- What it does: pushes splinters and grit off a rail before a vehicle's drive wheel runs over them.
- Wheel: 55 mm wide polyurethane tread, centred on an aluminium rail 70 mm wide.
- Datum: rail top, on its centreline.
- Holder: a steel plate in front, with its lower edge at 37 mm and two M6 bolts at ±17 mm, 52 mm high. A clamping bar comes behind.
- Side plates stand 32 mm out on each side.
- Speed up to 3 m/s, for two shifts a day. It must not drag on clean rail or mark it.
- Dry hall; some oil from chains above.
- 120 a year: one at the outer end of each of two carriages.

The blade has to give way when it meets something fixed, and must not scratch aluminium, so it is rubber. NBR stands the chain oil. A flat piece cut by laser from 6 mm sheet needs no mould.

It is 60 mm wide: 2.5 mm more than the tread on each side, and 2 mm clear of each side plate. The lower edge stands 2 mm above the rail. With a new tread it therefore does not rub at 3 m/s, and pushes off what is thicker than that; finer dust passes. About 35 mm hangs free below the holder, enough to bend back over a lump.

The top edge is at 65 mm, 13 mm above the bolts. The gap shrinks as the wheel's tread wears: with plain 6.6 mm round holes the blade would drag on the rail after 2 mm of wear at the latest, which it must not. Each hole is therefore an upright slot, 6.6 mm wide and 11.6 mm long, with its bolt at the upper end while the tread is new. The blade can be raised by up to 5 mm, which restores the 2 mm gap until the tread has lost 5 mm. It has to be reset before each further 2 mm of wear.

The part in CadQuery (millimetres):

```python
"""Rail scraper.

x runs across the rail from its centreline, y along it from the wheel's axle (outward is -y), z up from the floor; the rail's top is at z = 200.
"""

import cadquery as cq

FLAT = 6
CLEAR = {3: 3.4, 4: 4.5, 5: 5.5, 6: 6.6, 8: 9, 10: 11, 12: 13.5, 14: 15.5, 16: 16.5}
RAIL_H = 180
RAIL_Z = 20
RAIL_TOP = RAIL_Z + RAIL_H
SIDE_Y = 180
SCRAPER_W, SCRAPER_Z, SCRAPER_BOLT = 60, (RAIL_TOP + 2, 265), (17, 252)
SCRAPER_LIFT = 5  # the blade is raised in its slots as the wheel's tread wears
BOTH = (-1, 1)

slots = (
    cq.Workplane("XZ")
    .workplane(offset=SIDE_Y - FLAT)
    .pushPoints([(s * SCRAPER_BOLT[0], SCRAPER_BOLT[1] - SCRAPER_LIFT / 2) for s in BOTH])
    .slot2D(CLEAR[6] + SCRAPER_LIFT, CLEAR[6], 90)
    .extrude(FLAT)
)

blade = (
    cq.Workplane("XZ")
    .workplane(offset=SIDE_Y - FLAT)
    .center(0, sum(SCRAPER_Z) / 2)
    .rect(SCRAPER_W, SCRAPER_Z[1] - SCRAPER_Z[0])
    .extrude(FLAT)
    .edges("|Y")
    .fillet(2)
    .cut(slots)
)

result = blade
```
